- It lies under a boot's heel and passes the weight from a load-carrying exoskeleton's leg into the ground.
- Datum: the ground, below the ankle pivot; x forward, y away from the other leg.
- Stirrup: its foot stands at z 7, from y −6 to 9, with M4 threads from below at x ±9, y 0. Its outer corners are cut off at 45°, which leaves x ±17 at y 9.
- A 3 mm rubber tread is glued underneath. It has holes under the stirrup's screws, and 5 mm slots along x, every 14 mm from y −102 to −18.
- Outer boot wing: its boot side is at y −9. The heel needs 100 mm from there inward.
- Inner boot wing: lies against a face at y −114, held by M5 screws at x ±17, z 15.5.
- Load: 800 N from the stirrup in a hard step, perhaps with a stone under mid-heel, at y −59.
- Water and mud mustn't stay on it.
- Left and right feet alike; 200 a year.

The stone decides the thickness. It pushes up 53 mm from the stirrup's edge, so 800 N bends the plate with 42 N m. Each millimetre here also lifts the heel. At 56 mm wide and 4 mm thick the modulus is 149 mm³, and the stress 284 MPa. 7075-T6 stands that; a softer alloy would need a thicker plate.

A 5 mm flange along the inner end gives the wing its face at y −114 and leaves exactly 100 mm for the heel. It rises to z 21 and is tapped M5 right through.

The stirrup's screws are countersunk from below, so their heads stay above the tread's surface. Two 5.5 mm holes drain the plate through the tread's slots. They lie at y −32 and −60, each on the middle of a slot, where the rubber laps them by only 0.25 mm on either side. Just 2 mm off, it would cover over a third of each, and mud could lodge there. The outer corners are cut off at a slant.

I mill outline and countersinks from below, then the top with its flange. The flange's M5 holes are drilled and tapped from the inner end, in a third clamping. But for the drain holes, the plate is the same front and rear, so one part fits both feet.

The model, in OpenSCAD:

```openscad
// Foot plate. Lies under the boot's heel, on its tread; the ground is z = 0.

$fn = 96;
eps = 0.01;

CLEAR = 4.5;  // M4
SUNK_HEAD = 8.96;
TREAD_T = 3;
SOLE_T = 4;
SOLE_L = 56;
SOLE_FLANGE = 21;
FLANGE_T = 5;
SOLE_TOP = TREAD_T + SOLE_T;
STIRRUP_Y = [-6, 9];
STIRRUP_NOSE = 17;
SOLE_SCREW = 9;
SOLE_DRAIN = 5.5;
SOLE_DRAINS = [[-8, -32], [-8, -60]];  // each on the middle of a slot in the tread
WING_T = 3;
WING_SCREW = [17, 15.5];  // x and z of the screws into the plate's flange
HEEL_ROOM = 100;  // between the outer wing and the flange: work and combat boots up to size 47
SOLE_INNER = STIRRUP_Y[0] - WING_T - HEEL_ROOM - FLANGE_T;

// A hole from the origin up, with a 90 degree countersink of that diameter.
module hole(d, depth, sink = 0) {
    translate([0, 0, -eps])
        cylinder(d = d, h = depth + 2 * eps);
    if (sink > 0)
        translate([0, 0, -eps])
            cylinder(r1 = sink / 2 + eps, r2 = d / 2, h = (sink - d) / 2 + eps);
}

// The foot plate from this y outward; its outer end follows the stirrup's foot.
module sole_outline(inner) {
    half = SOLE_L / 2;
    y1 = STIRRUP_Y[1];
    r = 4;
    hull() {
        polygon([[-half, inner], [half, inner], [STIRRUP_NOSE, y1], [-STIRRUP_NOSE, y1]]);
        for (way = [-1, 1])
            translate([way * (half - r), y1 - half + STIRRUP_NOSE - r * tan(22.5)])
                circle(r);
    }
}

difference() {
    union() {
        translate([0, 0, TREAD_T])
            linear_extrude(SOLE_T)
                sole_outline(SOLE_INNER);
        translate([-SOLE_L / 2, SOLE_INNER, TREAD_T])
            cube([SOLE_L, FLANGE_T, SOLE_FLANGE - TREAD_T]);
    }
    for (way = [-1, 1]) {
        translate([way * SOLE_SCREW, 0, TREAD_T])
            hole(CLEAR, SOLE_T, SUNK_HEAD);
        translate([way * WING_SCREW[0], SOLE_INNER, WING_SCREW[1]])
            rotate([-90, 0, 0])
                hole(5, FLANGE_T);
    }
    for (at = SOLE_DRAINS)
        translate([at[0], at[1], TREAD_T])
            hole(SOLE_DRAIN, SOLE_T);
}
```
